In the forearm of a prosthetic hand a lithium pack lies in an open cradle, and this part has to shut it in and carry a circuit board above it, 150 times a year. With x and y from the pack's centre and z from the cradle's rim, the cradle reaches from x -36.5 to 35 and 19.3 mm to either side, the pack's top is at z -1.6 and may swell, and the board's underside lies at z 4.4 with solder tails 2.1 mm long. The cradle has posts for 2.2 mm tapping screws at y ±21.2: at x -27 and 3 for screws that also hold the board, and at x 26 for two that hold only this part.

The lid keeps solder tails away from a pack that must never be pierced, and it must not take up the pack's room to swell. A flat plate on the cradle's rim does both: it leaves the full 1.6 mm over the pack, and at 1.2 mm thick it stays 1.1 mm below the tails.

It is printed in PA12 powder, which insulates, and which forms plate and spacers in one piece. Four spacers 5.2 mm across rise to the board, 4.4 mm above the rim. Each board screw passes through board and spacer into the cradle, so no loose sleeves are needed.

The posts stand outside the cradle's walls, so six rounded ears reach out to them, with 2.5 mm clearance holes. The two screws at x 26 hold the lid alone, and the pack stays shut in when the board is taken off. The plate ends 0.3 mm short of the cradle's rear edge.

The part in FreeCAD (millimetres):

```python
"""Battery lid. Shuts the pack in, and carries the power board on four spacers.

Here the pack's centre lies at x -112, y 0, and the cradle's rim at z -4.4.
"""

import math
import FreeCAD as App
import Part
from FreeCAD import Vector

CAP_FACE = -151
CAP_T = 2.5
BATTERY_SIZE = (66, 35, 13)
BATTERY_X = -112
LID_Z, LID_T, LID_SCREWS = -4.4, 1.2, [(-86, 21.2), (-86, -21.2)]  # 1.6 over the pack, which may swell, and 1.1 under the board's solder tails
POWER_BOARD_X = -124
POWER_BOARD_Z = 0
POWER_BOARD_SCREWS = [(x, y) for x in (-15, 15) for y in (-21.2, 21.2)]

CRADLE_REAR, CRADLE_FRONT, CRADLE_HALF = CAP_FACE + CAP_T, BATTERY_X + BATTERY_SIZE[0] / 2 + 2, BATTERY_SIZE[1] / 2 + 1.8
BOARD_POSTS, POST_R = [(POWER_BOARD_X + x, y) for x, y in POWER_BOARD_SCREWS], 2.8


def lug(x, y):
    """A round-ended tab that reaches from inside the plate's long edge out round a screw."""
    root = math.copysign(CRADLE_HALF - 1, y)
    tip = y + math.copysign(POST_R, y)
    a, b = Vector(x - POST_R, root, LID_Z), Vector(x - POST_R, y, LID_Z)
    c, d = Vector(x + POST_R, y, LID_Z), Vector(x + POST_R, root, LID_Z)
    edges = [
        Part.LineSegment(a, b).toShape(),
        Part.Arc(b, Vector(x, tip, LID_Z), c).toShape(),
        Part.LineSegment(c, d).toShape(),
        Part.LineSegment(d, a).toShape(),
    ]
    return Part.Face(Part.Wire(edges)).extrude(Vector(0, 0, LID_T))


rear = CRADLE_REAR + 0.3
plate = Part.makeBox(CRADLE_FRONT - rear, 2 * CRADLE_HALF, LID_T, Vector(rear, -CRADLE_HALF, LID_Z))

lugs = [lug(x, y) for x, y in BOARD_POSTS + LID_SCREWS]
posts = [Part.makeCylinder(POST_R - 0.2, POWER_BOARD_Z - LID_Z, Vector(x, y, LID_Z)) for x, y in BOARD_POSTS]
holes = [Part.makeCylinder(1.25, POWER_BOARD_Z - LID_Z + 2, Vector(x, y, LID_Z - 1)) for x, y in BOARD_POSTS + LID_SCREWS]

lid = plate.multiFuse(lugs + posts).removeSplitter()
lid = lid.cut(holes).removeSplitter()

result = lid
Part.show(result)
```
